- Joins a welding robot's elbow to its wrist. Datum: roll axis x, root face x = 0, +y left; wrist axis along y at x = 633; mm.
- Root: ring with Ø104 spigot, eight M8 on Ø145, pin Ø6 at radius 68, 112.5°. Four motor leads enter centrally.
- Wrist barrel 89 wide, Ø139, bends −100° to +120°.
- Zero pin Ø5, along y, joins the left cheek to the wrist at x = 633, 79 below the wrist axis, with the wrist at +90° (straight down).
- Left, seat y = 62: reducer body Ø86, flange Ø107, ten M5 on Ø96.
- Right, seat y = −56: bearing cap Ø73, flange Ø96, six M4 on Ø86.
- Two crosswise motors, 60 square, 114 long: x = 438, flange y = 70; x = 503, flange y = −54. Their plates take M4 at 0 and +22, ±42 from the motor, and slide ±1.5.
- Covers over the motors' belts at y = 88 and −70: arcs R62 at x = 456, R71 at x = 633; M4 at (450, ±56), (535, ±60.5), (620, ±65).
- Root bending 580 N m, 930 in an emergency stop; twist 304 N m.
- Welding dust; every gram counts. 300 yearly.

Weight out here loads every joint behind it, so the piece is aluminium. A tube, a fork and two belt rooms in one closed shape call for a cored sand casting.

The tube is 104 mm across with a 6 mm wall, and a flat rib along each side makes it 110 mm wide. Even without the ribs, an emergency stop gives 930 N m / 42.8 cm³ = 22 MPa. It widens at the front into the fork, whose outer walls are 7 mm.

The left cheek is 16 mm thick behind the reducer's seat, because the reducer's threads carry the wrist's torque. The right one only steadies the wrist and has 10 mm.

The gap is 92 mm wide for the 89 mm barrel. Its floor slopes away above and below the centre, which lets the wrist fold past 90°.

Each motor plate rests on two ledges on its own side. The other cheek stays open there, so a finger reaches the motor's plugs. The root's eight M8 sit in scallops milled from outside, and their heads bear on flat seats beside the tube.

CAD program (build123d, mm):

```python
"""Forearm. Here x is counted from the elbow's pitch axis, so the root face lies at x = 252."""

import functools
import math
from collections import namedtuple
from build123d import *

WRIST_X = 885                          # the elbow's pitch axis to the wrist centre
DRAFT = 1.2       # degrees, on all castings
STOCK = 3         # on cast faces that are machined
LEAD_IN = 0.5     # chamfer at seats and spigots
PITCH = {3: 0.5, 4: 0.7, 5: 0.8, 6: 1.0, 8: 1.25, 10: 1.5, 12: 1.75, 32: 1.5}
TAP_DRILL = {3: 2.5, 4: 3.3, 5: 4.2, 6: 5.0, 8: 6.8, 10: 8.5, 12: 10.2, 32: 30.5}
CLEAR = {3: 3.4, 4: 4.5, 5: 5.5, 6: 6.6, 8: 9, 10: 11, 12: 13.5}
SLOPE = math.tan(math.radians(DRAFT))
ADD, CUT, KEEP, APART = Mode.ADD, Mode.SUBTRACT, Mode.INTERSECT, Mode.PRIVATE


def level(axis, at):
    return {"X": Plane.YZ.offset(at), "Y": Plane.XZ.offset(-at), "Z": Plane.XY.offset(at)}[axis]


def spot(axis, uv, at):
    return Vector({"X": (at, uv[0], uv[1]), "Y": (uv[0], at, uv[1]), "Z": (uv[0], uv[1], at)}[axis])


def way(axis, sign=1):
    return spot(axis, (0, 0), math.copysign(1, sign))


def polar(r, angle, centre=(0, 0)):
    return centre[0] + r * math.cos(math.radians(angle)), centre[1] + r * math.sin(math.radians(angle))


def circle_of(count, d, first=0, centre=(0, 0)):
    return [polar(d / 2, first + 360 * k / count, centre) for k in range(count)]


def tangents(circles):
    """The arcs (start, middle, end) of a band laid anticlockwise round circles (u, v, r); r < 0 is a hollow corner, 0 a sharp one."""
    normals = []
    for (u, v, r), (u2, v2, r2) in zip(circles, circles[1:] + circles[:1]):
        normals.append(math.degrees(math.atan2(v2 - v, u2 - u) - math.acos((r - r2) / math.hypot(u2 - u, v2 - v))))
    arcs = []
    for (u, v, r), a, b in zip(circles, normals[-1:] + normals, normals):
        sweep = (b - a) % 360 if r > 0 else -((a - b) % 360)
        arcs.append([polar(r, a + sweep * f, (u, v)) for f in (0, 0.5, 1)])
    return arcs


def outline(circles, grow=0):
    """The face inside that band."""
    if len(circles) == 1:
        return Face(Wire.make_circle(circles[0][2] + grow, Plane((*circles[0][:2], 0))))
    arcs, edges = tangents([(u, v, r + grow) for u, v, r in circles]), []
    for arc, after in zip(arcs, arcs[1:] + arcs[:1]):
        if math.dist(arc[0], arc[1]) > 1e-6:
            edges.append(Edge.make_three_point_arc(*arc))
        edges.append(Edge.make_line(arc[2], after[0]))
    return Face(Wire(edges))


def oblong(u0, u1, v0, v1, r=0):
    return [(u0 + r, v0 + r, r), (u1 - r, v0 + r, r), (u1 - r, v1 - r, r), (u0 + r, v1 - r, r)]


def corners(points):
    """Circles for an anticlockwise polygon of (u, v) or (u, v, corner radius)."""
    out = []
    for a, p, b in zip(points[-1:] + points, points, points[1:] + points[:1]):
        r = p[2] if len(p) > 2 else 0
        back, on = ((Vector(*q[:2]) - Vector(*p[:2])).normalized() for q in (a, b))
        c = Vector(*p[:2]) + (back + on) * (r / abs(on.cross(back).Z) if r else 0)
        out.append((c.X, c.Y, math.copysign(r, on.cross(back).Z)))
    return out


def prism(axis, circles, a, b, mode=ADD, grow=0):
    """An outline extruded from level a to level b."""
    return extrude(level(axis, a) * outline(circles, grow), abs(b - a), dir=way(axis, b - a), mode=mode)


def turned(axis, profile, centre=(0, 0), mode=ADD):
    """A profile of (radius, level) or (radius, level, corner radius), revolved."""
    if sum(p[0] * q[1] - q[0] * p[1] for p, q in zip(profile, profile[1:] + profile[:1])) < 0:
        profile = profile[::-1]
    origin, out = spot(axis, centre, 0), spot(axis, (0, 1), 0)
    section = Plane(origin, out, out.cross(way(axis))) * outline(corners(profile))
    return revolve(section, Axis(origin, way(axis)), mode=mode)


def rod(axis, d, a, b, spots=((0, 0),), mode=ADD):
    """Round bosses or holes from level a to level b."""
    return extrude([level(axis, a) * outline([(*p, d / 2)]) for p in spots], abs(b - a), dir=way(axis, b - a), mode=mode)


def blend(builder, r):
    """Rounds the edges that the last feature has made."""
    return fillet(builder.edges(Select.NEW), r)


def ridge(axis, a, b, pull, reach=400):
    """Keeps what lies between levels a and b; both faces draw away from the parting across the pull."""
    lean, along = reach * SLOPE, way(axis).cross(way(pull))
    face = outline(corners([(a, 0), (a + lean, -reach), (b - lean, -reach), (b, 0), (b - lean, reach), (a + lean, reach)]))
    return extrude(Plane(along * -1200, way(axis), along) * face, 2400, dir=along, mode=KEEP)


def flowing(rows, wall=0, mode=ADD):
    """A smooth body along X through rows (x, y0, y1, half height, fullness); 2 is an ellipse, 4 nearly square."""
    rates = [[(v - u) / (b[0] - a[0]) for u, v in zip(a, b)] for a, b in zip(rows, rows[1:])]
    slopes = [rates[0], *([2 * p * q / (p + q) if p * q > 0 else 0 for p, q in zip(a, b)] for a, b in zip(rates, rates[1:])), rates[-1]]
    sections, steps = [], 24
    for x in (rows[0][0] + (rows[-1][0] - rows[0][0]) * i / steps for i in range(steps + 1)):
        k = min(sum(r[0] <= x for r in rows), len(rows) - 1) - 1
        h = rows[k + 1][0] - rows[k][0]
        t = (x - rows[k][0]) / h
        _, y0, y1, high, n = ((1 + 2 * t) * (1 - t) ** 2 * a + t * (1 - t) ** 2 * h * p + t * t * (3 - 2 * t) * b + t * t * (t - 1) * h * q
                              for a, b, p, q in zip(rows[k], rows[k + 1], slopes[k], slopes[k + 1]))
        rays = [(c, s, (abs(c) ** n + abs(s) ** n) ** (-1 / n)) for c, s in circle_of(24, 2, 90)]
        points = [(x, (y0 + y1) / 2 + ((y1 - y0) / 2 - wall) * c * r, (high - wall) * s * r) for c, s, r in rays]
        sections.append(Face(Wire(Edge.make_spline(points, periodic=True, parameters=list(range(25))))))
    return loft(sections, mode=mode)


Cut = namedtuple("Cut", "name kind axis spots d top end roll", defaults=[0])
CENTRE = [(0, 0)]
TAP_RUN_OUT = 3   # pitches drilled past a blind thread
POINT = math.tan(math.radians(20))   # length of a 140 degree drill point, to its radius


def cutters(c):
    """What a cut takes away."""
    if c.kind in ("face", "pocket"):
        return [prism(c.axis, c.spots, c.top, c.end, APART).rotate(Axis.X, c.roll)]
    down, r = math.copysign(1, c.end - c.top), c.d / 2
    profile = [(0, c.top), (r, c.top), (r, c.end), (0, c.end)]
    if c.kind == "tap":
        core, floor = TAP_DRILL[c.d] / 2, c.end + down * TAP_RUN_OUT * PITCH[c.d]
        profile[3:] = [(core, c.end), (core, floor), (0, floor + down * core * POINT)]
    if c.kind == "ream":
        profile[2:] = [(r, c.end + down), (0, c.end + down * (1 + r * POINT))]
    if c.kind in ("seat", "ream"):
        profile[1:2] = [(r + LEAD_IN, c.top), (r, c.top + down * LEAD_IN)]
    tool = turned(c.axis, profile, mode=APART).solid()
    return [tool.moved(Rot(c.roll, 0, 0) * Pos(spot(c.axis, p, 0))) for p in c.spots]


def machine(cuts):
    """Faces and bores first, then the holes."""
    for holes in (False, True):
        tools = [tool for c in cuts if (c.kind not in ("face", "pocket", "bore", "seat")) == holes for tool in cutters(c)]
        if tools:
            add(tools, mode=CUT)


def disc(d, centre=(0, 0)):
    return [(*centre, d / 2)]


def mirrored(spots):
    return [(u, side * v) for u, v in spots for side in (1, -1)]


ZERO_PIN = 5
DOWEL, DOWEL_IN = 6, 8   # the pins that clock the links, and how deep they sit on each side
MINI = 60
MINI_FLANGE = 6
MINI_SPOTS = circle_of(4, 70, 45)
TRAVEL = 1.5
MOTOR_BACK = 2
Wave = namedtuple("Wave", "flange_d flange spigot_d rear body_d body hub_d face circle screws out_circle out_screws ratio cup_r first", defaults=[0])
WAVE_5 = Wave(107, (-10, 0), 70, -14, 86, 16, 64, 24, 96, 10, 48, 8, 100, 28)         # size 25


def wave_spots(unit, centre=(0, 0)):
    return circle_of(unit.screws, unit.circle, unit.first, centre)


NOSE_D = 162
ROOT_X, ROOT_SEAT_X, ROOT_PILOT, ROOT_SPOTS = 252, 270, 104, circle_of(8, 145)
ROOT_DOWEL = [polar(68, 112.5)]
TUBE_WALL, FORK_WALL = 6, 7
TUBE_ROWS = [(284, -60, 60, 60, 2), (320, -52, 52, 52, 2), (560, -52, 52, 52, 2), (620, -53, 54, 53, 2.1), (665, -57, 62, 55, 2.6), (700, -63, 76, 58, 3.6), (716, -65, 80, 59, 4)]
RIB = corners([(-55, 0), (-54.4, -20, 6), (-34, -36), (34, -36), (54.4, -20, 6), (55, 0), (54.4, 20, 6), (34, 36), (-34, 36), (-54.4, 20, 6)])
OVAL = [(708, 0, 62), (WRIST_X, 0, 71)]
AXIS_5 = (WRIST_X, 0)
LEFT_SEAM, RIGHT_SEAM, GAP = 88, -70, 46
CROTCH = [(745, 78), (786, 43), (793, 37), (796, 30)]      # x, z: the floor of the gap slopes away, so that the wrist can fold back
CROTCH_X, CROTCH_R, CROTCH_WALL = 797, 12, 790      # the wall's cast inside stays 5 from motor 6, and 3.5 when that is slid to slacken its belt
COVER_SPOTS = mirrored([(872, 65), (787, 60.5), (702, 56)])
BELT_5_CENTRES, BELT_6_CENTRES = 195, 130                     # belts 530-5M and 400-5M
MOTOR_5_X, MOTOR_6_X = WRIST_X - BELT_5_CENTRES, WRIST_X - BELT_6_CENTRES
PULLEY_5_Y, PULLEY_6_Y, REDUCER_5_Y, LEDGE_Z = 72, -56, 62, 36
MOTOR_5_Y, MOTOR_6_Y = PULLEY_5_Y - MOTOR_BACK, PULLEY_6_Y + MOTOR_BACK
WRIST_PLATE_SLOTS = mirrored([(0, 42), (22, 42)])
WRIST_PLATE = [(*MINI_SPOTS[2], 5), (0, -42, 7), (22, -42, 7), (*MINI_SPOTS[3], 6), (*MINI_SPOTS[0], 6), (22, 42, 7), (0, 42, 7), (*MINI_SPOTS[1], 5)]
CAP_PILOT, CAP_FLANGE_D, CAP_SCREW_CIRCLE = 73, 96, 86
SCALLOP = [(ROOT_SEAT_X + 5, -8, 5), (ROOT_SEAT_X + 23, 0, 5), (ROOT_SEAT_X + 5, 8, 5)]
ZERO_5_R = 79
ZERO_LUG = (WRIST_X, -ZERO_5_R)


def plate_seat(name, x, y, seam):
    room = [(x + u + (TRAVEL if u > 0 else -TRAVEL), v, r + 1) for u, v, r in WRIST_PLATE]
    return [Cut(f"{name} plate seat", "pocket", "Y", room, 0, seam, y),
            Cut(f"{name} plate threads", "tap", "Y", [(x + u, v) for u, v in WRIST_PLATE_SLOTS], 4, y, y - math.copysign(9, y))]


FOREARM_CUTS = [
    Cut("root face", "face", "X", disc(NOSE_D + 10), 0, ROOT_X - 5, ROOT_X),
    Cut("root pilot", "seat", "X", CENTRE, ROOT_PILOT, ROOT_X, ROOT_X + 4),
    Cut("root screw holes", "drill", "X", ROOT_SPOTS, CLEAR[8], ROOT_X, ROOT_SEAT_X + 1),
    Cut("dowel hole", "ream", "X", ROOT_DOWEL, DOWEL, ROOT_X, ROOT_X + DOWEL_IN + 1),
    Cut("left cover land", "face", "Y", [(u, v, r + 4) for u, v, r in OVAL], 0, LEFT_SEAM + 5, LEFT_SEAM),
    Cut("left cover threads", "tap", "Y", COVER_SPOTS, 4, LEFT_SEAM, LEFT_SEAM - 9),
    Cut("reducer 5 face", "pocket", "Y", disc(WAVE_5.flange_d + 3, AXIS_5), 0, REDUCER_5_Y + STOCK, REDUCER_5_Y),
    Cut("reducer 5 bore", "seat", "Y", [AXIS_5], WAVE_5.body_d, REDUCER_5_Y, GAP - 1),
    Cut("reducer 5 threads", "tap through", "Y", wave_spots(WAVE_5, AXIS_5), 5, REDUCER_5_Y, GAP - 1),
    *plate_seat("motor 5", MOTOR_5_X, MOTOR_5_Y, LEFT_SEAM),
    Cut("room for motor 5 to take up its belt", "pocket", "Y", oblong(MOTOR_5_X - MINI / 2 - TRAVEL - 1, MOTOR_5_X, -MINI / 2 - 1, MINI / 2 + 1, 7), 0, LEFT_SEAM, MOTOR_5_Y - MINI_FLANGE - 2),
    Cut("zero pin hole", "ream", "Y", [ZERO_LUG], ZERO_PIN, 59, GAP + 1),
    Cut("right cover land", "face", "Y", [(u, v, r + 4) for u, v, r in OVAL], 0, RIGHT_SEAM - 5, RIGHT_SEAM),
    Cut("right cover threads", "tap", "Y", COVER_SPOTS, 4, RIGHT_SEAM, RIGHT_SEAM + 9),
    Cut("support cap face", "pocket", "Y", disc(CAP_FLANGE_D + 4, AXIS_5), 0, PULLEY_6_Y - STOCK, PULLEY_6_Y),
    Cut("support cap bore", "seat", "Y", [AXIS_5], CAP_PILOT, PULLEY_6_Y, 1 - GAP),
    Cut("support cap threads", "tap through", "Y", circle_of(6, CAP_SCREW_CIRCLE, 0, AXIS_5), 4, PULLEY_6_Y, 1 - GAP),
    *plate_seat("motor 6", MOTOR_6_X, MOTOR_6_Y, RIGHT_SEAM),
    *[Cut("root screw seat", "pocket", "Z", SCALLOP, 0, NOSE_D / 2 + 1, 64.5, 45 * k) for k in range(len(ROOT_SPOTS))],
]


@functools.cache
def forearm_form():
    with BuildPart() as gap:
        floor = [*((x, -z) for x, z in CROTCH), (CROTCH_X, 0), *CROTCH[::-1]]
        loft([level("Z", z) * outline(oblong(x, 1000, -GAP - abs(z) * SLOPE, GAP + abs(z) * SLOPE, CROTCH_R)) for x, z in floor], ruled=True)
    with BuildPart() as fork:
        prism("Y", OVAL, RIGHT_SEAM - 6, LEFT_SEAM + 6)
        ridge("Y", RIGHT_SEAM - 5, LEFT_SEAM + 5, "Z")
        add(gap.part, mode=CUT)
        blend(fork, 3)
        loft([level("Y", y) * outline([(ZERO_LUG[0] - 14, -64, 3), (*ZERO_LUG, 8), (ZERO_LUG[0] + 14, -64, 3)], grow) for y, grow in ((GAP + 2.5, 0), (59, -1))], ruled=True)
    with BuildPart() as p:
        turned("X", [(0, ROOT_X - 6), (NOSE_D / 2, ROOT_X - 6), (NOSE_D / 2, ROOT_SEAT_X - 1, 4), (46, ROOT_SEAT_X + 36), (0, ROOT_SEAT_X + 36)])
        ridge("X", ROOT_X - 5, 400, "Z")
        flowing(TUBE_ROWS)
        blend(p, 15)
        add(fork.part)
        blend(p, 8)
        prism("X", RIB, ROOT_SEAT_X, OVAL[0][0] - 8)
    return p.part


@functools.cache
def forearm_room():
    (x, _, r), inside = OVAL[0], [(u, v, r - FORK_WALL) for u, v, r in OVAL]
    with BuildPart() as cheeks:
        prism("Y", inside, PULLEY_5_Y + STOCK, LEFT_SEAM + 35)
        prism("Y", inside, PULLEY_6_Y - STOCK, RIGHT_SEAM - 35)
        prism("Y", [(826, -36, 20), (WRIST_X, 0, 62), (826, 36, 20)], REDUCER_5_Y + STOCK, PULLEY_5_Y + 5)
        rod("Y", 12, PULLEY_5_Y - 10, LEFT_SEAM + 6, COVER_SPOTS, CUT)
        rod("Y", 12, PULLEY_6_Y, RIGHT_SEAM - 6, COVER_SPOTS, CUT)
    with BuildPart() as p:
        prism("Y", [(x, 0, r - FORK_WALL - 0.5), (748, -44, 12), (CROTCH_WALL - 7, -25, 7), (CROTCH_WALL - 7, 25, 7), (748, 44, 12)], PULLEY_6_Y - 5, PULLEY_5_Y + 5)
        # Each motor plate has its two ledges; the other cheek stays open, and a finger reaches the motor's plugs from there.
        for y0, y1, x0, x1 in ((MOTOR_5_Y - 15, PULLEY_5_Y + 6, MOTOR_5_X - 9, MOTOR_5_X + 33), (PULLEY_6_Y - 6, MOTOR_6_Y + 15, MOTOR_6_X - 9, 800)):
            for z0, z1 in ((LEDGE_Z, 70), (-70, -LEDGE_Z)):
                prism("Y", oblong(x0, x1, z0, z1, 3), y0, y1, CUT)
        rod("Y", 12, PULLEY_6_Y, RIGHT_SEAM, COVER_SPOTS, CUT)
        add(cheeks.part)
        rod("Y", CAP_PILOT - 2 * STOCK, RIGHT_SEAM, 1 - GAP, [AXIS_5])
        rod("Y", WAVE_5.body_d - 2 * STOCK, LEFT_SEAM, GAP - 1, [AXIS_5])
        turned("X", [(0, ROOT_X - 45), (49, ROOT_X - 45), (49, ROOT_X + 8, 3), (58, ROOT_X + 14, 3), (58, ROOT_X + 22, 6), (52 - TUBE_WALL, ROOT_X + 42, 30), (52 - TUBE_WALL, x - 30), (38, x - 20), (0, x - 20)])
    return p.part


form = forearm_form()
room = forearm_room()
cuts = FOREARM_CUTS

with BuildPart() as p:
    add(form)
    add(room, mode=CUT)
    machine(cuts)

result = p.part
```
